The network module of a valve terminal is a cover with its circuit board hung inside. 20,000 a year.

x from the module's left, y from its front, z from the mounting plate; mm.
- Base: 50 × 107 with a gasketed rim at z 34; M3 screws at x 5 and 45, y 5.5 and 101.5. Inside the rim, two guide tongues rise to z 42, at x 9.3 to 40.7, y 2.6 to 4.6 and 102.4 to 104.4. Neighbours stand at x 0 and 50.
- Board: top at z 44.1, screws at x 6.5 and 43.5, y 29 and 77.
- Sockets soldered to it, tops at z 55: two M12 at (13.3, 18.5) and (36.7, 18.5), shell 13.4, hexagon 15.6; one M8 at (15, 90), shell 9.4, hexagon 11.6. Hexagons at z 47.6 to 49; O-rings of 1 cord on the shells at z 51.8.
- Cable nuts are tightened by hand; the solder must not take that torque.
- Eight lamps round (35.5, 90), shown by 1.35 light pins.
- Two labels, 12 × 5.8 × 1, at the front.
- IP65, −5 to 50 °C.

Cables are screwed to sockets that are only soldered to a board, so the cover has to take the twist. Each socket's hexagon sits in a hexagonal pocket with 0.1 mm a side. With that gap alone, an M12 shell would turn 1.3°, or 0.15 mm at its edge, before the pocket bears, and soldered tails don't give that much: the solder would take the torque first. Each flat of the pockets therefore has a crush rib near either end. The ribs are 0.06 mm high at the mouth, which lets the hexagon in, and 0.2 mm at the floor. They bite 0.08 mm at the hexagon's upper edge, so that it sits without play. A jig holds the hexagons in line with the pockets while the sockets are soldered. The board is then pressed home from right under the sockets, before its screws go in, so that neither solder nor screws take the force of the ribs.

PA6-GF30 is moulded, with a 2.2 mm top and walls of about 2.4 mm. It gives these pockets, the posts and the label recesses in one shot.

Above the hexagons, round seats leave 0.775 mm for the 1 mm cords, a squeeze of 22 %. The sockets' ends stand 1.7 mm or more above the top. Collars therefore rise to z 55.8 round all three sockets, and a thin lip covers each shell's end.

Four posts reach down to the board, so that board and cover lift off together. The cover is 49.9 mm wide and tapers upward, which keeps it free of its neighbours. The lamp holes are 1.6 mm wide, leaving room for clear glue round the pins.

The model, in FreeCAD:

```python
"""Node cover."""

import math

import FreeCAD as App
import Part
from FreeCAD import Vector

DRAFT = 0.5
DEPTH = 107
BOARD = 1.6
MODULE, BASE_H, COVER_TOP, COVER_WALL = 50, 34, 53.3, 2.2
SLOPE_Y, SLOPE_TOP = 82, 50  # the covers fall away toward the rear
COVER_SCREWS = [(x, y, seat) for x in (5, 45) for y, seat in ((5.5, 50.5), (101.5, 48.5))]
MODULE_BOARD_Z = 42.5
BOARD_SCREWS = [(x, y) for x in (6.5, 43.5) for y in (29, 77)]
NETWORK, SYSTEM_PORT = [(13.3, 18.5), (36.7, 18.5)], (15, 90)
COLLAR_TOP, SOCKET_TOP, SOCKET_RING_Z, M8_SHELL, M12_SHELL = 55.8, 55, 51.8, 9.4, 13.4
KEY_ZS = (47.6, 49)  # each socket's hexagon leads the tightening torque into the cover
NODE_LAMPS = (35.5, 90)
LAMPS = [(x, y) for y in (-2.2, 2.2) for x in (-6, -2, 2, 6)]
LAMP_HOLE = 1.6
LABEL = (12, 5.8, 1)
FRONT_LABELS = [(x, 5.5) for x in (18.6, 31.4)]


def outline(corners, z, inset=0):
    """A wire with rounded corners (x, y, r), given counterclockwise, moved inwards by the inset."""
    points = [Vector(x, y, z) for x, y, _ in corners]
    arcs = []
    for i, point in enumerate(points):
        u = (point - points[i - 1]).normalize()
        v = (points[(i + 1) % len(points)] - point).normalize()
        turn = math.atan2(u.x * v.y - u.y * v.x, u.dot(v))
        r = corners[i][2] - math.copysign(inset, turn)
        p = point + (v - u) * (inset / math.sin(turn))
        t = r * math.tan(abs(turn) / 2)
        middle = p + (v - u).normalize() * (r / math.cos(turn / 2) - r)
        arcs.append((p - u * t, middle, p + v * t))
    edges = []
    for i, arc in enumerate(arcs):
        edges.append(Part.Arc(*arc).toShape())
        edges.append(Part.LineSegment(arc[2], arcs[(i + 1) % len(arcs)][0]).toShape())
    return Part.Wire(edges)


def pad(a, b, corners, draft):
    """The rounded outline extruded from a to b, narrowing by the draft."""
    inset = abs(b - a) * math.tan(math.radians(draft))
    return Part.makeLoft([outline(corners, a), outline(corners, b, inset)], True, True)


def discs(a, b, d, places, draft=0):
    """Round solids from a to b, narrowing by the draft."""
    height, way = abs(b - a), Vector(0, 0, 1 if b > a else -1)
    if not draft:
        return [Part.makeCylinder(d / 2, height, Vector(x, y, a), way) for x, y in places]
    end = d / 2 - height * math.tan(math.radians(draft))
    return [Part.makeCone(d / 2, end, height, Vector(x, y, a), way) for x, y in places]


def hexagon(flats, x, y):
    radius = flats / 2 / math.cos(math.radians(30))
    angles = [math.radians(30 + 60 * i) for i in range(6)]
    return [(x + radius * math.cos(angle), y + radius * math.sin(angle)) for angle in angles]


def cover_profile(wall=0):
    points = [(-1, -1), (DEPTH + 0.5, -1), (DEPTH + 0.5, SLOPE_TOP - wall), (SLOPE_Y, COVER_TOP - wall), (-1, COVER_TOP - wall)]
    wire = Part.makePolygon([Vector(0, y, z) for y, z in points + points[:1]])
    return Part.Face(wire).extrude(Vector(MODULE, 0, 0))


def module_rim(inset):
    low, right, rear = inset, MODULE - inset, DEPTH - inset
    return [(low, low, 1), (right, low, 1), (right, rear, 1), (low, rear, 1)]


# Collars are (diameter, socket shell, thread, places)
collars = [(15.8, M12_SHELL, 12, NETWORK), (14, M8_SHELL, 8, [SYSTEM_PORT])]

# The room inside leaves the screw corners standing
half = 6 - 0.4
x0, x1, y0, y1 = 2.4, MODULE - 2.4, 2.4, DEPTH - 2.4
u0, u1 = 5 - 2 + half, 45 + 2 - half
v0, v1 = 5.5 - 2.4 + half, 101.5 + 2.4 - half
mouth = [
    (u0, y0, 1.5), (u1, y0, 1.5), (u1, v0, 3.5),
    (x1, v0, 1.5), (x1, v1, 1.5), (u1, v1, 3.5),
    (u1, y1, 1.5), (u0, y1, 1.5), (u0, v1, 3.5),
    (x0, v1, 1.5), (x0, v0, 1.5), (u0, v0, 3.5),
]
room = pad(BASE_H, COVER_TOP, mouth, 1).common(cover_profile(COVER_WALL)).removeSplitter()
room = room.makeFillet(COVER_WALL / 2, [
    e for e in room.Edges
    if e.CenterOfMass.z > KEY_ZS[0] and abs(e.CenterOfMass.y - SLOPE_Y) > 1
])
room = room.cut(discs(COVER_TOP, MODULE_BOARD_Z + BOARD, 5.2, BOARD_SCREWS, 1))
for _, shell, _, places in collars:
    for place in places:
        corners = [(x, y, 3) for x, y in hexagon(shell + 4.8, *place)]
        room = room.cut(pad(COVER_TOP, KEY_ZS[0], corners, 1))

cover = pad(BASE_H, COVER_TOP, module_rim(0.05), 0.7).common(cover_profile())
for d, _, _, places in collars:
    cover = cover.fuse(discs(SLOPE_TOP + 1, COLLAR_TOP, d, places, 3))
cover = cover.removeSplitter()
cover = cover.makeFillet(0.6, [e for e in cover.Edges if e.CenterOfMass.z > COLLAR_TOP - 0.01])
cover = cover.cut(room)

for _, shell, thread, places in collars:
    cover = cover.cut(discs(BASE_H, SOCKET_TOP, shell + 0.2, places))
    cover = cover.cut(discs(BASE_H, SOCKET_RING_Z + 0.5, shell + 1.55, places))  # seat of the socket's ring
    for place in places:
        points = [Vector(x, y, BASE_H) for x, y in hexagon(shell + 2.4, *place)]
        key = Part.Face(Part.makePolygon(points + points[:1]))
        key = key.extrude(Vector(0, 0, KEY_ZS[1] + 0.2 - BASE_H))
        # Crush ribs near both ends of each flat take up the hexagon's play; they taper toward the mouth to let it in
        ends = hexagon(shell + 3, *place)
        ribs = [(x + t * (u - x), y + t * (v - y)) for (x, y), (u, v) in zip(ends, ends[1:] + ends[:1]) for t in (0.15, 0.85)]
        cover = cover.cut(key.cut(discs(KEY_ZS[1] + 0.2, KEY_ZS[0], 1, ribs, 5)))
    cover = cover.cut(discs(KEY_ZS[1] + 0.2, KEY_ZS[1] + 1.4, shell + 2.3, places, 20))
    cover = cover.cut(discs(COLLAR_TOP, SOCKET_TOP, thread + 0.2, places))

for x, y, seat in COVER_SCREWS:
    cover = cover.cut(discs(COVER_TOP, seat, 6.2, [(x, y)], DRAFT))
    cover = cover.cut(discs(BASE_H, seat, 3.6, [(x, y)], DRAFT))
cover = cover.cut(discs(MODULE_BOARD_Z + BOARD, 50.5, 1.8, BOARD_SCREWS, DRAFT))

for x, y in FRONT_LABELS:
    corner = Vector(x - LABEL[0] / 2, y - LABEL[1] / 2, COVER_TOP - LABEL[2])
    cover = cover.cut(Part.makeBox(*LABEL, corner))
x, y = FRONT_LABELS[0]
cover = cover.cut(Part.makeBox(2.4, 4.8, LABEL[2], Vector(x - 7.4, y - 2.4, COVER_TOP - LABEL[2])))  # for prying the left label out
cover = cover.cut(Part.makeBox(MODULE - 10, 1.2, 0.4, Vector(5, SLOPE_Y - 2, COVER_TOP - 0.4)))
lamps = [(NODE_LAMPS[0] + x, NODE_LAMPS[1] + y) for x, y in LAMPS]
cover = cover.cut(discs(SLOPE_TOP - 2, COVER_TOP, LAMP_HOLE, lamps))

result = cover.removeSplitter()
Part.show(result)
```
